The control case of a hanging robot needs a rim that its lid seals on and screws to. The case is a welded box of 3.04 mm steel, 216 × 110 mm outside, and your part is welded on its upper edge.

With the case's centre as datum, the lid is 244 × 138 mm with 10 mm corners. Its twelve M6 screws stand in two rows at y = ±62, with x = 0, ±57.5 and ±115, and one more at each end at x = ±115, y = 0. They reach 8 mm below the lid. The seal is an O-ring of 2 mm cord, about 635 mm round. Boards and motor drivers go in from above, so keep the case's full opening.

The robot hangs by this lid: up to 45 kg pulls on the joint. Dripping water and coal dust lie outside. 60 a year.

Twelve screws share 45 × 9.81 = 441 N, or 37 N each, so sealing decides this part and strength does not. It is a frame laser-cut from 7.94 mm S235, which welds to the case. That thickness gives the M6 threads more than one diameter.

The window is 209.9 × 103.9 mm, flush with the inside of the walls. The O-ring groove follows the wall's outline, 2.7 mm wide and 1.55 deep, and squeezes the 2 mm cord by 22 %. It leaves 1.7 mm of land inside and 2.6 mm to the screw holes outside. Because every screw stands outside the ring, the holes can be tapped right through without leaking into the case.

Welding would pull a finished groove out of flat. Groove and threads are therefore cut after welding, and the whole case is then powder coated, all but its bolted faces.

CAD program (build123d, mm):

```python
"""Case flange. x and y count from the case's centre, z from the robot's belly: the flange stands on the case's walls at z = 106.12, its groove upward."""

import math
from typing import NamedTuple
from build123d import *

UP = (0, 0, 1)
PITCH = {2: 0.4, 3: 0.5, 4: 0.7, 5: 0.8, 6: 1, 8: 1.25, 12: 1.5, 16: 1.5}


class Holes(NamedTuple):
    """Like holes that start at these spots, on a face that looks toward out."""

    spots: list
    out: tuple
    d: float
    depth: float
    kind: str = "drilled"  # or "tapped", "reamed"
    blind: bool = False
    sink: float = 0  # countersink's diameter

    @property
    def core(self):
        """A tapped hole's drill: its diameter and how deep it goes."""
        return math.ceil(round(self.d - PITCH[self.d], 2) * 10) / 10, self.depth + 2 * PITCH[self.d] * self.blind

    @property
    def middles(self):
        """Points on the holes' axes, half way in."""
        return [list(Vector(spot) - Vector(self.out) * self.depth / 2) for spot in self.spots]

    def places(self, lift=0):
        """Where screws stand whose heads bear so far above the face."""
        return [facing(Vector(spot) + Vector(self.out) * lift, self.out) for spot in self.spots]


def facing(spot, out):
    """A place whose z points toward out."""
    return Plane(origin=spot, z_dir=out).location


def drill(*patterns):
    for holes in patterns:
        with Locations(*holes.places()):
            Cylinder(holes.d / 2, holes.depth, align=(Align.CENTER, Align.CENTER, Align.MAX), mode=Mode.SUBTRACT)
            if holes.kind == "tapped" and holes.blind:
                Cylinder(holes.core[0] / 2, holes.core[1], align=(Align.CENTER, Align.CENTER, Align.MAX), mode=Mode.SUBTRACT)
            if holes.sink:
                Cone(holes.d / 2, holes.sink / 2, (holes.sink - holes.d) / 2, align=(Align.CENTER, Align.CENTER, Align.MAX), mode=Mode.SUBTRACT)


def outline(points, plane=Plane.XY):
    """A closed sketch through (u, v) or (u, v, corner radius)."""
    with BuildSketch(plane) as sketch:
        with BuildLine():
            Polyline(*[p[:2] for p in points], close=True)
        make_face()
        for u, v, radius in (p for p in points if len(p) > 2 and p[2] > 0):
            fillet(sketch.vertices().sort_by_distance((u, v, 0))[0], radius)
    return sketch.sketch


def prism(points, plane, start, end, mode=Mode.ADD):
    """Extrudes an outline on the plane from start to end along the plane's normal."""
    extrude(outline(points, plane.offset(start)), amount=end - start, dir=plane.z_dir, mode=mode)


def slab(length, width, radius, low, high, at=(0, 0), mode=Mode.ADD, plane=Plane.XY):
    """Extrudes a rectangle with round corners."""
    prism([(at[0] + i * length / 2, at[1] + j * width / 2, radius) for i, j in ((1, 1), (-1, 1), (-1, -1), (1, -1))], plane, low, high, mode)


RAIL_Z = 563  # underside of the rail that the robot hangs from, above the lowest edge of the robot's camera head
SPINE_FOOT = -52
HANGER_LONG = 110
BELLY_Z = RAIL_Z - 284
CASE_LONG = 216
CASE_WIDE = 110
CASE_T = 3.04
CASE_LIP = 14
LID_T = 7.94
LID_R = 10
LID_TOP = RAIL_Z + SPINE_FOOT - HANGER_LONG - BELLY_Z
CASE_TOP = LID_TOP - 2 * LID_T
LID_SIZE = (CASE_LONG + 2 * CASE_LIP, CASE_WIDE + 2 * CASE_LIP)
LID_SPOTS = [(i * (CASE_LONG + CASE_LIP) / 4, j * (CASE_WIDE + CASE_LIP) / 2) for i in range(-2, 3) for j in (-1, 0, 1) if j or abs(i) == 2]
LID_GROOVE = (CASE_LONG, CASE_WIDE)
LID_GROOVE_R = 8
LID_GROOVE_WIDE = 2.7
LID_GROOVE_DEEP = 1.55
FLANGE_WINDOW = (CASE_LONG - 2 * CASE_T, CASE_WIDE - 2 * CASE_T, 6)
FLANGE_TAPS = Holes([(x, y, CASE_TOP + LID_T) for x, y in LID_SPOTS], UP, 6, LID_T, "tapped")

with BuildPart() as flange:
    slab(*LID_SIZE, LID_R, CASE_TOP, CASE_TOP + LID_T)
    for j, mode in ((1, Mode.SUBTRACT), (-1, Mode.ADD)):
        slab(
            *(side + j * LID_GROOVE_WIDE for side in LID_GROOVE), LID_GROOVE_R + j * LID_GROOVE_WIDE / 2, CASE_TOP + LID_T - LID_GROOVE_DEEP, CASE_TOP + LID_T,
            mode=mode,
        )
    slab(*FLANGE_WINDOW, CASE_TOP, CASE_TOP + LID_T, mode=Mode.SUBTRACT)
    drill(FLANGE_TAPS)

result = flange.part
```
